Short arms reach out sideways from the frame of a field robot, to carry electronics trays and the body's shell. This brief is for one arm; all are to be alike.
- Inner end: welded to the outer face of a frame rail, 50.8 mm high and with corners of 6.4 mm radius, with the tops flush.
- Outer end: welded to a 4.8 mm lug plate, 273 mm from the rail's face. The shell bolts to that plate.
- Top: a tray and, on some arms, a cable trough lie on it, held by 4.2 mm tapping screws at 50, 80 and 248 mm from the rail's face.
- Load: 150 N from the tray, centred 165 mm out, and 100 N from the shell at the tip. Allow three times as much for bumps.
- Rain, mud and washing.
- 120 a year.

The arm is a small cantilever, and a closed section is both light and easy to weld all round. I use S235 tube, 38.1 mm square with a 1.6 mm wall, sawn to 275 mm and milled at the inner end to fit the rail.

At the weld to the rail, the bump load bends it with 3 × (150 × 0.165 + 100 × 0.273) = 156 N m. The section modulus is about 2,600 mm³, so the stress is 60 MPa, a quarter of the yield. That leaves room for a weld that isn't perfect, as long as it holds on all four sides.

The tube is lower than the rail, so with the tops flush there is still room for a weld along its underside.

The top needs more care. The rail's corner curves away there, and a square end would stand 2.2 to 6.4 mm off it across the top wall, which the load pulls. With only the sides and the underside welded, the stress would be about 200 MPa, close to the yield. So the inner end follows the corner, with the top wall 2 mm longer than the underside. The lower edge of that wall then comes within 0.2 mm of the rail; the groove that remains above is filled with weld and dressed flush.

Three 3.3 mm pilot holes in the top wall take the tapping screws. Every arm gets all three, though not each one carries the trough: one drilling pattern for 120 pieces costs less than sorting two kinds. But the holes left unused let rain and wash water in, so a 6 mm hole in the underside, 15 mm from the outer end, drains the tube.

CAD program (FreeCAD, mm):

```python
"""Outrigger. y runs outward from the robot's middle, with the rail's face at y = 480.4; z = 0 is the tube's axis."""

import FreeCAD as App
import Part
from FreeCAD import Vector

SHEET = 1.52
LUG_T = 4.76
HALF = 790
SHELL_T = 3
SKIN = SHELL_T + SHEET
BEAM_WALL = 1.6
RAIL_Y = 455
RAIL = 50.8
RAIL_WALL = 3.2
ARM = 38.1
LUG_SHIM = 2
CAGE = 25.4
HOOP_PITCH = 300
HOOP_XS = [395 + HOOP_PITCH * k for k in range(5)]
ARM_XS = HOOP_XS[1:4]
CAGE_IN = SKIN + CAGE
TROUGH_Y = 518
TROUGH_SCREWS = [(x, TROUGH_Y + 12) for x in ARM_XS[1:]]
TRAY_SCREWS = [(x, y) for x in (ARM_XS[0], ARM_XS[2]) for y in (560, 728)]


def holes(points, z, d, depth):
    """Cutters that grow from z toward +z."""
    return [Part.makeCylinder(d / 2, depth, Vector(x, y, z)) for x, y in points]


def rounded_bar(centre, size, along, radius):
    """Box about its centre, with its long edges rounded."""
    bar = Part.makeBox(size.x, size.y, size.z, centre - size * 0.5)
    edges = [e for e in bar.Edges
             if abs((e.Vertexes[1].Point - e.Vertexes[0].Point).dot(along)) > 0.001]
    return bar.makeFillet(radius, edges)


def tube(centre, size, along, wall):
    """Welded steel tube has corners of twice its wall."""
    bore = size - (Vector(1, 1, 1) - along) * (2 * wall)
    return rounded_bar(centre, size, along, 2 * wall).cut(rounded_bar(centre, bore, along, wall))


TAPPING_PILOT = 3.3
TONGUE = 2  # of the top wall, over the rail's round corner

start, end = RAIL_Y + RAIL / 2, HALF - CAGE_IN - LUG_SHIM - LUG_T
length = end - start + TONGUE

part = tube(Vector(0, end - length / 2, 0), Vector(ARM, length, ARM), Vector(0, 1, 0), BEAM_WALL)
rail = tube(Vector(0, RAIL_Y, (ARM - RAIL) / 2), Vector(2 * ARM, RAIL, RAIL), Vector(1, 0, 0), RAIL_WALL)
part = part.cut(rail)  # the end follows the rail

screws = [(0, y) for x, y in (TROUGH_SCREWS[0], *TRAY_SCREWS[:2])]
part = part.cut(holes(screws, ARM / 2 - BEAM_WALL, TAPPING_PILOT, BEAM_WALL))
part = part.cut(holes([(0, end - 15)], -ARM / 2, 6, BEAM_WALL))  # drain

result = part
Part.show(result)
```
